Every wheel fork of a field robot turns on a vertical kingpin. This part holds the kingpin's lower bearing under a frame plate. The datum is that plate's underside.

- Seat the outer ring of an 80 × 20 mm taper roller bearing, from 24 to 4 mm below the datum, and stop it upward.
- Seat a lip seal, 80 mm outside and 8 mm high, below the bearing.
- Centre itself in the plate, 12 mm thick with a 90 mm bore, and centre the gearbox above, which has a 90 mm recess 3.5 mm deep.
- Be held by four M8 screws on a 115 mm circle, which continue into the gearbox.
- Let a 50 mm shaft pass.
- Stay within 77 mm of the axis and 40 mm below the datum, where the fork and its stops turn.
- Withstand 6.2 kN sideways and 2.5 kN upward.
- 8 a year.

Plate, gearbox and bearing must share one axis, so I turn all their seats on one ring. A spigot of 89.95 mm passes through the 12 mm plate and enters the gearbox by 3 mm, half a millimetre short of its floor.

One bore of 79.97 mm takes both bearing ring and seal, pressed in from below. Above the bearing it narrows to 73 mm. The shoulder, 3.5 mm wide, takes the wheel's upward load, and the 50 mm shaft still passes freely.

The flange is 134 mm in diameter and 12 mm thick, with four 9 mm holes. It clears the turning stops by 10 mm. Below it the body is 94 mm across, which leaves a 7 mm wall round the bearing for the side load. It ends 34 mm below the plate, 6 mm above the fork.

S355 bar suits turning and needs no casting pattern for eight a year.

The model, in FreeCAD:

```python
"""Lower housing, about the kingpin's axis. z is up from the soil; the datum, the plate's underside, lies at z = 700."""

import FreeCAD as App
import Part
from FreeCAD import Vector
from math import cos, radians, sin

Z = Vector(0, 0, 1)


def polar(radius, angle):
    return radius * cos(radians(angle)), radius * sin(radians(angle))


def bolt_circle(d, count, first=0):
    return [polar(d / 2, first + 360 * k / count) for k in range(count)]


DEEP = 120
SEAT_PRESS = 0.03
PILOT_PLAY = 0.05
CLEAR = {3: 3.4, 4: 4.5, 5: 5.5, 6: 6.6, 8: 9, 10: 11, 12: 13.5}  # clearance holes by thread
SIDE_Z = 772  # middle of the frame's beam, 120 deep, whose underside lies on the plate's top
SIDE_UNDER = SIDE_Z - DEEP / 2
SOLE_T = 12
LOWER_BEARING = (50, 80, 20)
LOWER_BEARING_Z = 676
REGISTER = 3
SOLE_Z = SIDE_UNDER - SOLE_T
SOLE_BORE = 90
LOWER_FOOT, LOWER_SEAT, LOWER_TOP = LOWER_BEARING_Z - 10, LOWER_BEARING_Z + LOWER_BEARING[2], SIDE_UNDER + REGISTER
LOWER_HOUSING = ([(94, LOWER_FOOT, SOLE_Z - 12), (134, SOLE_Z - 12, SOLE_Z), (SOLE_BORE - PILOT_PLAY, SOLE_Z, LOWER_TOP)],
                 [(LOWER_BEARING[1] - SEAT_PRESS, LOWER_FOOT, LOWER_SEAT), (73, LOWER_SEAT, LOWER_TOP)])
LOWER_SCREWS = bolt_circle(115, 4, 45)


def contour(steps, chamfer, side):
    """(radius, z) along a row of steps, each standing edge chamfered. side: 1 outside, -1 in a bore."""
    points = []
    for k, (d, z0, z1) in enumerate(steps):
        for z, other, inward in ((z0, k - 1, 1), (z1, k + 1, -1)):
            stands = side * (d - steps[other][0]) / 2 if 0 <= other < len(steps) else 2 * chamfer
            size = 0 if stands <= 0.3 or not chamfer else stands if stands < 0.6 else min(chamfer, stands / 2)
            points += [(d / 2 - side * size, z), (d / 2, z + inward * size)][::inward] if size else [(d / 2, z)]
    return list(dict.fromkeys(points))


def revolved(points):
    """A half section of (radius, z) turned about z."""
    corners = [Vector(r, 0, z) for r, z in points]
    half = Part.Face(Part.makePolygon(corners + corners[:1]))
    return half.revolve(Vector(0, 0, 0), Z, 360)


def turned(outside, inside, chamfer=0.5):
    return revolved(contour(outside, chamfer, 1) + contour(inside, chamfer, -1)[::-1])


def pierce(shape, d, spots, z0=0, z1=30):
    """Holes along z at (x, y)."""
    for x, y in spots:
        shape = shape.cut(Part.makeCylinder(d / 2, z1 - z0, Vector(x, y, z0), Z))
    return shape


part = turned(*LOWER_HOUSING)
part = pierce(part, CLEAR[8], LOWER_SCREWS, SOLE_Z - 12, SOLE_Z)

result = part
Part.show(result)
```
